The top plate of a wheeled tower ties its frame together and carries handle, neck and covers. Datum: tower axis, plate top.

- Four uprights below, M6 threads at x ±120, y ±257.5. Covers lie on the plate, so no heads may stand proud there.
- The casing's inside faces at ±270 are located by the plate; corners centred at ±212.
- Handle posts, 32 mm across, M12 bolts from below at x ±236, y -225. Each brings 105 N m about x and 200 N down.
- Neck pillars: M6 from below at ±96, ±96.
- Covers, M5 from below: ±200, ±150 and ±128, ±70.
- Filler neck: M24 × 1.5 at x -65.4, y 207.5.
- Hung below: M5 at (-16, 151), (82, 151); M4 at (-86, 150), (-38, 150). Earth: M5 at (-100, -215).
- A hot, lagged cylinder of 204 mm rises through the middle.

850 m³/h of air must pass upwards. 150 a year.

The handle decides the thickness. Beside each post, a strip about 60 mm wide takes 105 N m. In 10 mm plate that is 105,000 / (60 × 100 / 6) = 105 MPa, against some 160 MPa yield for 5052 aluminium. The same plate is deep enough to thread the filler neck directly.

It is laser-cut, then drilled, countersunk and tapped in a jig. The outline is 539.4 mm square, 0.3 mm inside the casing on each side, so it locates the sheets.

The middle hole is 250 mm, which leaves 7 mm of plate up to the neck pillars' screw holes. Round the lagging it leaves only 0.016 m², or 14 m/s. A second opening of 160 × 85 mm at y -182 brings this down to about 8 m/s.

The upright screws are countersunk, to lie flush under the covers. The screws for handle, pillars and covers pass clearance holes; those of the pieces hung below, and the earth screw, go into tapped ones.

CAD program (build123d, mm):

```python
"""Deck. Heights count from the floor: the plate's top, the brief's datum, is at z = 912.

The sizes and the table of screws serve the whole machine; only the screws named at the end cut this plate.
"""

import math
import re
from build123d import *

HALF, CORNER = 272, 60  # the casing's half width and corner radius
CORNER_AT = HALF - CORNER
CHASSIS_Z = 129
CHASSIS_T = 15
FLOOR_Z = CHASSIS_Z + CHASSIS_T
SHEET, THIN, THICK = 2, 1.5, 3  # aluminium sheet
CASING_Z = 400
INSIDE = HALF - SHEET
PLATE_HALF = INSIDE - 0.3  # partition and deck locate the casing
PARTITION_Z, PARTITION_T = CASING_Z, 6
PARTITION_TOP = PARTITION_Z + PARTITION_T
DECK_TOP, DECK_T, DECK_HOLE = 912, 10, 250
AIR_WAY, AIR_WAY_Y = (160, 85), -182  # a second way up through deck and collar
DECK_Z = DECK_TOP - DECK_T
UPRIGHT = 25
UPRIGHT_X = 120
UPRIGHT_Y = INSIDE - UPRIGHT / 2
SHELF_TOP = 703
SHELF_T = 4
SHELF_HALF = INSIDE - UPRIGHT
SHELF_Z = SHELF_TOP - SHELF_T
SOCKET_HALF = 112
SOCKET_Z = 200
SERVICE_Z = 812
SERVICE_HOLES = (160, 156)
CHAMBER_X, CHAMBER_Y, CHAMBER_T, CHAMBER_H = 176, 196, 4, PARTITION_Z - FLOOR_Z
CHAMBER_POST = (CHAMBER_X - UPRIGHT / 2, CHAMBER_Y - CHAMBER_T - UPRIGHT / 2)
WALL_ROWS = (40, CHAMBER_H / 2, CHAMBER_H - 40)
STRAP_X = 267.5
WELL_Z = 320
WELL_RIM_R = 190
RING_T = 1
VALVE_Y = 104
PIN_X = 7
PIN_Z = 176
FLAP_LEAN = 30
FLAP_SWING = 25
KNUCKLE_R = 2.05
STOP_D = 8
STOP_AT = 55
PURGE_Z = 276
PURGE_T = 25
PURGE_HOLES = 50
BRIDGE_Z = 499
BRIDGE_Y = 205
BLOWER_FLANGE = 4
INSULATOR_T = 6
BASE_T = 12
LID_T = 12
BASE_Z = SHELF_TOP + INSULATOR_T
BLOCK_Z = BASE_Z + BASE_T
BLOCK_H = 193
BOLT_R = 78.5
LID_Z = BLOCK_Z + BLOCK_H
FOOT_Z = LID_Z + LID_T
FOOT_T = 10
FOOT_BOLT_R = 58
MANIFOLD_Z = FOOT_Z + 34
MANIFOLD_D = 80
MANIFOLD_H = 42
MANIFOLD_ROOF = 10
TRAY_H = 82
TRAY_POST = (-198, 229)
TRAY_TOP = SHELF_TOP + TRAY_H
PORT_X, PORT_Y, TAIL_TURN = -165, {"lance": 112, "filler": 150, "breather": 20, "float": -140, "drain": 80}, 30
FILLER_RUN = 115
FILLER_THREAD = 24
PUMP_AT = (62, 182, 870)
PUMP_T = 28
RACE_R = 18
METER_X = -10
BRACKET_X = (-30, 30, 96)
SPLITTER_AT = (-62, 150)
SPLITTER_HOLES = 48
PANEL_X = -166
PANEL_HALF = 236
RAIL_Z, RAIL_Y, LANE_Z = (610, 496), ((-210, 210), (75, 210)), 553  # rails EN 60715 35 x 7.5
HOUSING = (440, 246, 85)
HOUSING_T = 1.8
HOUSING_SCREW = 9
TAPE_GAP = 2
BOARD_T, STANDOFF_L = 1.6, 10
DRIVER_HOLES = (100, 70)
DRIVER_Y = -150
SENSOR_Y = 260
SENSOR_Z = 310
SENSOR_HALF = 60
SENSOR_HOLES = (80, 36)
GLAND_Y = 232
GLAND_X = {"remote": 85, "cell": 108, "humidity": 131}
WALL = 4
COLLAR_FRONT = -160
LEDGE_Z = 997
LEDGE_SLOPE = 10
DOCK_Y = -284
HOOK_X = 80
HOOK_V = -85
KEEPER = (80, 50, 20)
KEEPER_POCKET = (52, 38, 14)
POST = (236, -225)
PILLAR_AT = 96
NECK_SCREW_R = 93
NECK_R = 105
NECK_Z = 1030
LUG_Z = 1137
HEAD_Z = 1196
SPIDER_Z = 1342
ROD_R = 117
LECTERN_Z = 93
LECTERN_FRONT = -400
LECTERN_BACK = -290
PRINTER_Z = 929
PRINTER_HOLES = 75
BADGE_Z = 817
DISH_DEPTH = 3
HATCH_Z, HATCH_CUT = 835, (120, 130)
LOCKER_Z = 462
LOCKER_CUT = (200, 220)
WEIGHT_Y = -300
UP, DOWN, LEFT, RIGHT, FRONT, REAR = (0, 0, 1), (0, 0, -1), (-1, 0, 0), (1, 0, 0), (0, -1, 0), (0, 1, 0)
BOTH = (1, -1)
HANG = (Align.CENTER, Align.CENTER, Align.MAX)


def polar(radius, degrees):
    return radius * math.cos(math.radians(degrees)), radius * math.sin(math.radians(degrees))


def spots(points, way=UP):
    """Places whose z axis points that way."""
    return [Plane(point, z_dir=way).location for point in points]


def four(x, y, z):
    return [(a * x, b * y, z) for a in BOTH for b in BOTH]


def ring(radius, z, count, first=0):
    return [(*polar(radius, first + 360 * k / count), z) for k in range(count)]


def opposed(places):
    """These places, then the same on the other side of the machine."""
    return [Rot(0, 0, turn) * place for turn in (0, 180) for place in places]


def corners_on(plane, size, z=0):
    return [plane.location * Pos(point) for point in four(size[0] / 2, size[1] / 2, z)]


def flap_plane(swing=0):
    """About the right flap's pin: x along the pin, y up the flap, z toward its seat."""
    return Plane((PIN_X, 0, PIN_Z), REAR, (polar(1, swing - FLAP_LEAN)[0], 0, polar(1, swing - FLAP_LEAN)[1]))


LEDGE = Plane((0, COLLAR_FRONT, LEDGE_Z), RIGHT, (0, *polar(1, 90 + LEDGE_SLOPE)))
PRINTER_FACE = Plane((0, LECTERN_FRONT + DISH_DEPTH, PRINTER_Z), RIGHT, FRONT)
BADGE_FACE = Plane((0, LECTERN_FRONT + DISH_DEPTH, BADGE_Z), RIGHT, FRONT)
HATCH_FACE = Plane((0, LECTERN_BACK, HATCH_Z), LEFT, REAR)
LOCKER_FACE = Plane((0, LECTERN_BACK, LOCKER_Z), LEFT, REAR)
DRIVER_FACE = Plane((PANEL_X + SHEET - STANDOFF_L, DRIVER_Y, RAIL_Z[1]), FRONT, LEFT)
SENSOR_FACE = Plane((0, SENSOR_Y, SENSOR_Z), RIGHT, REAR)
HOUSING_FACE = Plane((PANEL_X - TAPE_GAP, 0, LANE_Z), FRONT, LEFT)
SERVICE_FACE = Plane((0, HALF + SHEET, SERVICE_Z), LEFT, REAR)
PUMP_FACE = Plane((PUMP_AT[0], PUMP_AT[1] - PUMP_T / 2, PUMP_AT[2]), RIGHT, REAR)
PURGE_FACE = Plane((0, -VALVE_Y - SHEET, PURGE_Z), RIGHT, FRONT)
DELIVERY_Z = PUMP_AT[2] + RACE_R
BRACKET_Y = PUMP_FACE.origin.Y - SHEET
METER = Plane((METER_X, PUMP_FACE.origin.Y, DELIVERY_Z), RIGHT, REAR).location
FILLER_AT = tuple(Vector(PORT_X, PORT_Y["filler"]) + Vector(polar(FILLER_RUN, TAIL_TURN)))[:2]
QUARTERS = [Rot(0, 0, 90 * k) for k in range(4)]
STOP_X, _, STOP_Z = flap_plane(FLAP_SWING).from_local_coords((0, STOP_AT, KNUCKLE_R - STOP_D / 2))
LUG_R = NECK_R - SHEET - 0.4
HOOKS = [LEDGE.location * Pos(side * HOOK_X, HOOK_V) for side in BOTH]
KEEPERS = [hook * Pos(0, KEEPER_POCKET[1] / 2 - 1, -WALL) for hook in HOOKS]
EIGHTHS = [turn * Rot(0, 0, 45) for turn in QUARTERS]
STAY_Z = MANIFOLD_Z + MANIFOLD_H - MANIFOLD_ROOF / 2
FIX = {
    "Post foot screw": ("ISO10642 M8x30", spots(four(*CHAMBER_POST, CHASSIS_Z), DOWN)),
    "Post top screw": ("ISO7380 M8x20", spots(four(*CHAMBER_POST, PARTITION_TOP))),
    "Wall screw": ("ISO10642 M4x12", opposed(spots([(side * CHAMBER_POST[0], CHAMBER_Y, FLOOR_Z + z) for side in BOTH for z in WALL_ROWS], REAR))),
    "Socket plate screw": ("ISO7380 M5x12", spots([(x, 250, FLOOR_Z + SHEET) for x in (-85, 85)])),
    "Well screw": ("ISO7380 M5x8", spots(ring(WELL_RIM_R - 9, PARTITION_TOP + THIN, 8, 22.5))),
    "Valve screw": ("ISO7380 M5x12", spots(four(109, 45, WELL_Z + THIN + RING_T))),
    "Stop rod screw": ("ISO7380 M4x10", opposed(spots([(side * STOP_X, VALVE_Y + SHEET, STOP_Z) for side in BOTH], REAR))),
    "Purge fan stud": ("STUD M4x35", corners_on(PURGE_FACE, (PURGE_HOLES, PURGE_HOLES), -SHEET)),
    "Purge fan nut": ("ISO10511 M4", corners_on(PURGE_FACE, (PURGE_HOLES, PURGE_HOLES), PURGE_T)),
    "Aeration fan screw": ("ISO7380 M6x12", spots(ring(38, BRIDGE_Z + THICK, 4, 45))),
    "Bridge screw": ("ISO7380 M5x10", spots(four(40, BRIDGE_Y + 20, PARTITION_TOP + THICK))),
    "Upright screw": ("ISO4762 M6x20", spots(four(UPRIGHT_X, UPRIGHT_Y, PARTITION_Z), DOWN)),
    "Deck screw": ("ISO10642 M6x20", spots(four(UPRIGHT_X, UPRIGHT_Y, DECK_TOP))),
    "Shelf screw": ("ISO7380 M6x16", opposed(spots([(side * UPRIGHT_X, SHELF_HALF - SHELF_T, SHELF_Z - 18) for side in BOTH], FRONT))),
    "Block screw": ("ISO4762 M6x30", spots(ring(BOLT_R, SHELF_Z, 6, 30), DOWN)),
    "Lid screw": ("ISO4762 M6x25", spots(ring(BOLT_R, LID_Z + LID_T, 6, 30))),
    "Manifold screw": ("ISO4762 M5x16", spots(ring(FOOT_BOLT_R, FOOT_Z + FOOT_T, 6, 30))),
    "Stay screw": ("ISO7380 M4x8", [turn * spots([(MANIFOLD_D / 2 + SHEET, 0, STAY_Z)], RIGHT)[0] for turn in EIGHTHS]),
    "Blower screw": ("ISO4762 M4x20", spots([(x, side * 41, SHELF_Z - BLOWER_FLANGE) for x in (-28, 18) for side in BOTH], DOWN)),
    "Panel screw": ("ISO7380 M5x8", spots([(PANEL_X + 17, side * (PANEL_HALF - 10), PARTITION_TOP + SHEET) for side in BOTH])),
    "Tank screw": ("ISO7380 M4x12", spots([(TRAY_POST[0], side * TRAY_POST[1], TRAY_TOP + THIN) for side in BOTH])),
    "Tray post screw": ("ISO7380 M4x16", spots([(TRAY_POST[0], side * TRAY_POST[1], SHELF_Z - SHEET) for side in BOTH], DOWN)),
    "Housing screw": ("ISO7380 M4x8", [HOUSING_FACE.location * Pos(k * (HOUSING[0] / 2 + HOUSING_SCREW) / 3, side * (HOUSING[1] / 2 + HOUSING_SCREW), HOUSING_T) for k in (-3, -1, 1, 3) for side in BOTH]
                      + [HOUSING_FACE.location * Pos(side * (HOUSING[0] / 2 + HOUSING_SCREW), 0, HOUSING_T) for side in BOTH]),
    "Rail screw": ("ISO7380 M4x8", spots([(PANEL_X - 1, y, z) for z, ends in zip(RAIL_Z, RAIL_Y) for y in (ends[0] + 10, ends[1] - 10)], LEFT)),
    "Driver board screw": ("ISO7380 M3x8", corners_on(DRIVER_FACE, DRIVER_HOLES, BOARD_T)),
    "Sensor board screw": ("ISO7380 M3x8", corners_on(SENSOR_FACE, SENSOR_HOLES, BOARD_T)),
    "Sensor screw": ("ISO7380 M5x8", spots([(side * (SENSOR_HALF + 13), HALF, SENSOR_Z) for side in BOTH], REAR)),
    "Bracket screw": ("ISO7380 M5x8", spots([(x, BRACKET_Y - 15, DECK_Z - SHEET) for x in (BRACKET_X[0] + 14, BRACKET_X[2] - 14)], DOWN)),
    "Splitter screw": ("ISO7380 M4x10", spots([(SPLITTER_AT[0] + side * SPLITTER_HOLES / 2, SPLITTER_AT[1], DECK_Z - 4) for side in BOTH], DOWN)),
    "Meter screw": ("ISO7380 M3x8", [METER * Pos(side * 9, 11, -SHEET) * Rot(180, 0, 0) for side in BOTH]),
    "Service screw": ("ISO7380 M4x8", corners_on(SERVICE_FACE, SERVICE_HOLES, THIN)),
    "Pump screw": ("ISO4762 M4x35", [PUMP_FACE.location * Pos(x, y, PUMP_T) for x, y in ((25, -19), (-25, 25))]),
    "Pillar foot screw": ("ISO7380 M6x20", spots(four(PILLAR_AT, PILLAR_AT, DECK_Z), DOWN)),
    "Pillar top screw": ("ISO7380 M6x16", spots(four(PILLAR_AT, PILLAR_AT, NECK_Z))),
    "Neck screw": ("ISO7380 M5x8", spots(ring(NECK_SCREW_R, NECK_Z + SHEET, 4, 45))),
    "Cover screw": ("ISO7380 M5x16", spots(four(200, 150, DECK_Z), DOWN)),
    "Collar screw": ("ISO7380 M5x16", spots(four(128, 70, DECK_Z), DOWN)),
    "Keeper screw": ("ISO10642 M4x16", [keeper * Pos(side * (KEEPER[0] / 2 - 7), 0, WALL) for keeper in KEEPERS for side in BOTH]),
    "Handle washer": ("ISO7089 M12", spots([(side * POST[0], POST[1], DECK_Z) for side in BOTH], DOWN)),
    "Handle bolt": ("ISO4017 M12x35", spots([(side * POST[0], POST[1], DECK_Z - 2.5) for side in BOTH], DOWN)),
    "Casing screw": ("ISO7380 M5x12", opposed(spots([(side * UPRIGHT_X, HALF, z) for side in BOTH for z in (465, 865)], REAR))),
    "Dock screw": ("ISO7380 M5x25", spots([(side * UPRIGHT_X, DOCK_Y - 1, z) for side in BOTH for z in (520, 810)], FRONT)),
    "Rear screw": ("ISO7380 M5x16", spots([(side * UPRIGHT_X, HALF + SHEET, z) for side in BOTH for z in (520, 810)], REAR)),
    "Rear foot screw": ("ISO7380 M5x8", spots([(side * (SOCKET_HALF - 12), HALF + SHEET, SOCKET_Z) for side in BOTH], REAR)),
    "Strap screw": ("ISO7380 M5x12", opposed(spots([(STRAP_X + SHEET, side * 18, CHASSIS_Z + CHASSIS_T / 2) for side in BOTH], RIGHT))),
    "Lug screw": ("ISO7380 M4x8", [turn * spots([(NECK_R, 0, LUG_Z)], RIGHT)[0] for turn in QUARTERS + EIGHTHS]),
    "Head screw": ("ISO7380 M5x10", spots(ring(136, HEAD_Z - 2 * SHEET, 4), DOWN)),
    "Rod foot screw": ("ISO7380 M4x12", spots(ring(ROD_R, HEAD_Z - 2 * SHEET, 4, 45), DOWN)),
    "Rod top screw": ("ISO7380 M4x10", spots(ring(ROD_R, SPIDER_Z + THICK, 4, 45))),
    "Head fan screw": ("ISO7380 M4x10", spots(ring(29, SPIDER_Z + THICK, 4, 45))),
    "Hook screw": ("TAPPING 4.2x13", [hook * Pos(side * 10, 15, WALL) for hook in HOOKS for side in BOTH]),
    "Printer screw": ("ISO7380 M3x8", corners_on(PRINTER_FACE, (PRINTER_HOLES, PRINTER_HOLES), 3)),
    "Hatch screw": ("ISO7380 M3x6", [corner for face, cut in ((HATCH_FACE, HATCH_CUT), (LOCKER_FACE, LOCKER_CUT)) for corner in corners_on(face, (cut[0] + 18, cut[1] + 18), THIN)]),
    "Weight screw": ("ISO10642 M4x12", spots([(side * 70, WEIGHT_Y, LECTERN_Z) for side in BOTH], DOWN)),
    "Badge nut": ("ISO10511 M4", spots([(side * 25, BADGE_FACE.origin.Y + WALL, BADGE_Z) for side in BOTH], REAR)),
    "Earth stud": ("STUD M5x16", spots([(PANEL_X + SHEET, 195, LANE_Z)], LEFT) + spots([(PANEL_X, 205, 664)], RIGHT) + spots([(-25, 250, FLOOR_Z), (-NECK_SCREW_R, 0, NECK_Z)])
                   + opposed(spots([(141, HALF, 620)], FRONT))),
    "Rear earth stud": ("STUD M5x16", spots([(0, HALF + SHEET, 620)], FRONT)),
    "Earth screw": ("ISO7380 M5x8", spots([(25, 222, FLOOR_Z)]) + spots([(-100, -215, DECK_Z)], DOWN)),
    "Mains gland": ("GLAND M16", spots([(-85, 226, PARTITION_TOP)])),
    "Signal gland": ("GLAND M12", spots([(x, GLAND_Y, PARTITION_TOP) for x in GLAND_X.values()] + [(-152, -138, PARTITION_TOP), (-122, 218, PARTITION_TOP)])),
    "Bumper": ("FOOT 20x8", spots([(side * 100, -CHAMBER_Y, FLOOR_Z + 22) for side in BOTH], REAR)),
}
FIX["Earth nut"] = ("ISO10511 M5", [stud * Pos(0, 0, SHEET) for name in ("Earth stud", "Rear earth stud") for stud in FIX[name][1]])
FIX |= {  # pressed into the far face of the sheet that a screw reaches
    name: (standard, [place * Pos(0, 0, -grip) * Rot(180, 0, 0) for place in FIX[screw][1]]) for name, standard, screw, grip in [
        ("Valve nut", "CLINCH M5", "Valve screw", RING_T + 2 * THIN + SHEET),
        ("Service nut", "CLINCH M4", "Service screw", THIN + SHEET),
        ("Rail nut", "CLINCH M4", "Rail screw", 1 + SHEET),
        ("Sensor nut", "CLINCH M5", "Sensor screw", SHEET + THIN),
        ("Pump nut", "CLINCH M4", "Pump screw", PUMP_T + SHEET),
        ("Rear foot nut", "CLINCH M5", "Rear foot screw", 2 * SHEET),
        ("Lug nut", "CLINCH M4", "Lug screw", NECK_R - LUG_R + SHEET)]}
FIX |= {  # set into a shell or sheet under the screw
    name: (standard, [place * Pos(0, 0, -grip) for place in FIX[screw][1]]) for name, standard, screw, grip in [
        ("Cover insert", "INSERT M5x6", "Cover screw", DECK_T),
        ("Collar insert", "INSERT M5x6", "Collar screw", DECK_T),
        ("Head insert", "INSERT M5x6", "Head screw", 2 * SHEET),
        ("Printer insert", "INSERT M3x4", "Printer screw", 3),
        ("Hatch insert", "INSERT M3x4", "Hatch screw", THIN),
        ("Housing standoff", "STANDOFF M4x4", "Housing screw", HOUSING_T + TAPE_GAP + SHEET),
        ("Driver standoff", "STANDOFF M3x10", "Driver board screw", BOARD_T + STANDOFF_L),
        ("Sensor standoff", "STANDOFF M3x10", "Sensor board screw", BOARD_T + STANDOFF_L)]}
CLEARANCE = {3: 3.4, 4: 4.5, 5: 5.5, 6: 6.6, 8: 9, 12: 13.5}
COUNTERSINK = {4: 9.1, 6: 13.6, 8: 18.1}


def places(*names):
    return [place for name in names for place in FIX[name][1]]


def size(name):
    """Thread diameter, and length if it has one."""
    return [float(n) for n in re.findall(r"[\d.]+", FIX[name][0].split()[1])]


def level(z):
    return Plane.XY.offset(z)


def holes(where, diameter, depth=12):
    """Holes from just above each place, down its z axis."""
    with Locations(*[place * Pos(0, 0, 1) for place in where]):
        Cylinder(diameter / 2, depth + 1, align=HANG, mode=Mode.SUBTRACT)


def clear_for(*names):
    for name in names:
        holes(places(name), CLEARANCE[size(name)[0]], size(name)[1])


def sink_for(name):
    d, length = size(name)
    with Locations(*places(name)):
        CounterSinkHole(CLEARANCE[d] / 2, COUNTERSINK[d] / 2, length, counter_sink_angle=90)


def tap_for(*names, past=5):
    for name in names:
        holes(places(name), size(name)[0], size(name)[-1] + past)


def window(where, width, height, radius, depth=10):
    with BuildSketch(*[Plane(place) for place in where]) as opening:
        RectangleRounded(width, height, radius)
    extrude(opening.sketch, depth, both=True, mode=Mode.SUBTRACT)


with BuildPart() as deck:
    with BuildSketch(level(DECK_Z)):
        RectangleRounded(2 * PLATE_HALF, 2 * PLATE_HALF, PLATE_HALF - CORNER_AT)
        Circle(DECK_HOLE / 2, mode=Mode.SUBTRACT)
    extrude(amount=DECK_T)
    clear_for("Pillar foot screw", "Cover screw", "Collar screw", "Handle bolt")
    window([Pos(0, AIR_WAY_Y, DECK_Z)], *AIR_WAY, 20, DECK_T + 1)
    tap_for("Bracket screw", "Earth screw")
    tap_for("Splitter screw", past=8)
    holes([Pos(*FILLER_AT, DECK_TOP)], FILLER_THREAD)
    sink_for("Deck screw")

result = deck.part
```
